Under each small lid of a drone's motor controller lie three live motor terminals, and this seal keeps rain off them. In the controller's frame (x outward, y across) the lid covers x 40.6 to 70.6 and y 0.8 to 58.6, the window below it runs from x 55.5 to 66.5 and y 7.5 to 46.5, and M3 screws pass at x 46 and 63, y 4.4 and 50; the lid is 1.2 mm thick, its seat lies 2.2 mm below the case's top, and it may stand at most 0.5 mm proud. Sixteen thousand are used a year, the lids are opened whenever a motor is changed, and left and right lids are mirror images.

The seal must survive sun, rain and repeated opening, which EPDM does. A flat shape at 16,000 a year is cut from sheet on a steel-rule die; a moulded profile would need a groove in the case.

It is soft closed-cell EPDM sponge, 1.5 mm thick. Squeezed to 1 mm, it fills the 2.2 mm recess with the 1.2 mm lid, and the lid lies flush at its screws. The outline follows the lid, which leaves no ledge for water to stand on. The opening follows the window, with 4 mm corners.

The narrowest land is 1.4 mm, between the window and the screw hole at (63, 4.4). There the screw itself presses the rubber. Along the outer long edge the land is 4.1 mm. It lies outside the screws, which stand 45.6 mm apart, and a 1 mm sheet of solid rubber wouldn't be pressed at its middle: to squeeze solid rubber of 4 MPa by 0.1 mm takes 0.4 MPa x 4.1 mm = 1.6 N/mm, and under that the aluminium lid, even at its full width of 30 mm, bows 0.3 mm. Rain could creep in there to the live terminals. Sponge takes about 0.05 MPa for its 0.5 mm of squeeze; with both long lands pushing, 19 mm together, the lid bows under 0.2 mm, which is within the 0.5 mm it may stand proud, and 0.3 mm of squeeze is left. The screws are drawn only until the lid lies flush. Sponge hardly tensions them, so threadlocker holds them there. The holes are 3.4 mm, so the M3 screws don't drag the rubber as they turn.

Being flat and the same on both faces, one gasket turned over fits the other hand, so there is one die and one stock number.

The part in CadQuery (millimetres):

```python
"""Lid gasket."""

import cadquery as cq

ESC_SEAM_X = 40
LID_GASKET_T = 1.5  # closed-cell sponge, drawn unloaded; the lid squeezes it to 1
LID_WINDOW = (55.5, 66.5, 7.5, 46.5)
LID_OUTLINE = [(ESC_SEAM_X + 0.6, 0.8, 1.5), (70.6, 0.8, 1.5), (70.6, 58.6, 7), (ESC_SEAM_X + 0.6, 58.6, 1.5)]
LID_HOLES = [(x, y) for x in (46, 63) for y in (4.4, 50)]


def lid_window():
    x0, x1, y0, y1 = LID_WINDOW
    return (
        cq.Workplane("XY")
        .center((x0 + x1) / 2, (y0 + y1) / 2)
        .rect(x1 - x0, y1 - y0)
        .extrude(LID_GASKET_T)
        .edges("|Z")
        .fillet(4)
    )


gasket = cq.Workplane("XY").polyline([(x, y) for x, y, r in LID_OUTLINE]).close().extrude(LID_GASKET_T)
for x, y, r in LID_OUTLINE:
    gasket = gasket.edges(cq.selectors.NearestToPointSelector((x, y, LID_GASKET_T / 2))).fillet(r)

gasket = gasket.cut(lid_window())
gasket = gasket.faces(">Z").workplane(origin=(0, 0, 0)).pushPoints(LID_HOLES).hole(3.4)

result = gasket
```
